Design the top of a small indoor bench. It rests on four iron plates, each 72 mm across the bench, 140 mm along it and 7 mm thick. From the centre of the seat's underside, the plates are centred 97 mm to each side and 177 mm towards each end, within about 1 mm. Each has four slots, 15 mm to each side and 55 mm to each end of its centre, for 5 x 35 countersunk wood screws set flush. The screws can slide 1.5 mm each way, across the bench only.

The underside is 392 mm above the floor; the top may reach 480 mm. Seating surface: at least 500 x 250 mm; outline: at most 650 x 340 mm. Load: 1,600 N anywhere between the plates. Rooms are dry in winter and damp in summer. Keep it cheap; dents are acceptable. We need 200 a year.

The slots slide only across the bench, so the wood's movement must lie that way: one plank, grain lengthwise. Pine is cheap and strong enough. With 1,600 N midway between plate centres 354 mm apart, the bending stress is 2.1 MPa.

The screws settle the thickness. Of their 35 mm, 28 mm enters the wood. A 38 mm board takes pilots 3.3 mm across and 30 mm deep and leaves 8 mm.

A plank 282 mm wide covers the plates, which reach 133 mm from the centre line. The lower long edges have only a 3 mm radius, so the underside is flat out to 138 mm. The upper long edges get 8 mm, for the sitter's legs, and the end edges 1.5 mm, top and bottom. The four upright corner edges are at shin height and would stay sharp if the ends were rounded only top and bottom, so they get 3 mm. Where these rounds run into those of the long edges, short ridges are left, which are sanded off before the plank is painted.

A 2 x 12 may be sold at 19% moisture and dry to about 7% in a heated room. Pine shrinks across the grain by up to 0.3% for each 1% lost, so the outer screws, 112 mm from the centre line, would shift 112 x 0.003 x 12 = 4.0 mm. The slots allow 1.5 mm, and the plank could split. The board must therefore be bought kiln-dried to about 10%. By then a 2 x 12, 286 mm wide at 19%, can lose 286 x 0.003 x 9 = 8 mm and be too narrow, so the plank must be planed and sawn to 38 x 282 mm after drying, from rough stock about 50 x 300 mm. Between 7% and 13%, the screws then shift 1.0 mm each way from mid-slot.

The plank is crosscut to 575 mm, routed and painted. Its sixteen pilots are then drilled through the slots of its own frame, which takes up the 1 mm of variation.

The model, in OpenSCAD:

```openscad
// Seat.

$fn = 96;

LEG_Y = 177;
SEAT_W = 282;
SEAT_L = 575;
SEAT_T = 38;
SEAT_TOP_R = 8;
SEAT_BOTTOM_R = 3;
SEAT_END_R = 1.5;
SEAT_CORNER_R = 3;  // on the four upright edges, at shin height; sand off the ridges where it meets the long edges' rounds
PILOT_D = 3.3;
PILOT_DEPTH = 30;
CROSS_REACH = 48;
TEE_REACH = CROSS_REACH;
GAP = 1;  // in the frame below; with the two reaches, it sets the plates' distance from the centre line
TOP_PITCH_X = 30;  // between the four slots of each plate, across the bench
TOP_PITCH_Y = 110;  // and along it
LEG_X = CROSS_REACH + GAP + TEE_REACH;
TOP_SCREWS = [for (p = [[1, 1], [-1, 1], [-1, -1], [1, -1]]) [p.x * TOP_PITCH_X / 2, p.y * TOP_PITCH_Y / 2]];
PILOTS = [for (y = [-LEG_Y, LEG_Y], x = [-LEG_X, LEG_X], s = TOP_SCREWS) [x + s.x, y + s.y]];

eps = 0.01;

// Rounded rectangle, centred across and standing on the x axis.
module rounded_rect(w, h, top_r, bottom_r) {
    hull()
        for (side = [-1, 1]) {
            translate([side * (w / 2 - top_r), h - top_r]) circle(r = top_r);
            translate([side * (w / 2 - bottom_r), bottom_r]) circle(r = bottom_r);
        }
}

module section() {
    rotate([90, 0, 0])
        linear_extrude(height = 2 * SEAT_L, center = true)
            rounded_rect(SEAT_W, SEAT_T, SEAT_TOP_R, SEAT_BOTTOM_R);
}

module ends() {
    rotate([90, 0, 90])
        linear_extrude(height = 2 * SEAT_W, center = true)
            rounded_rect(SEAT_L, SEAT_T, SEAT_END_R, SEAT_END_R);
}

module corners() {
    linear_extrude(height = 3 * SEAT_T, center = true)
        translate([0, -SEAT_L / 2])
            rounded_rect(SEAT_W, SEAT_L, SEAT_CORNER_R, SEAT_CORNER_R);
}

module pilots() {
    for (p = PILOTS)
        translate([p.x, p.y, -eps])
            cylinder(d = PILOT_D, h = PILOT_DEPTH + eps);
}

module seat() {
    difference() {
        intersection() {
            section();
            ends();
            corners();
        }
        pilots();
    }
}

seat();
```
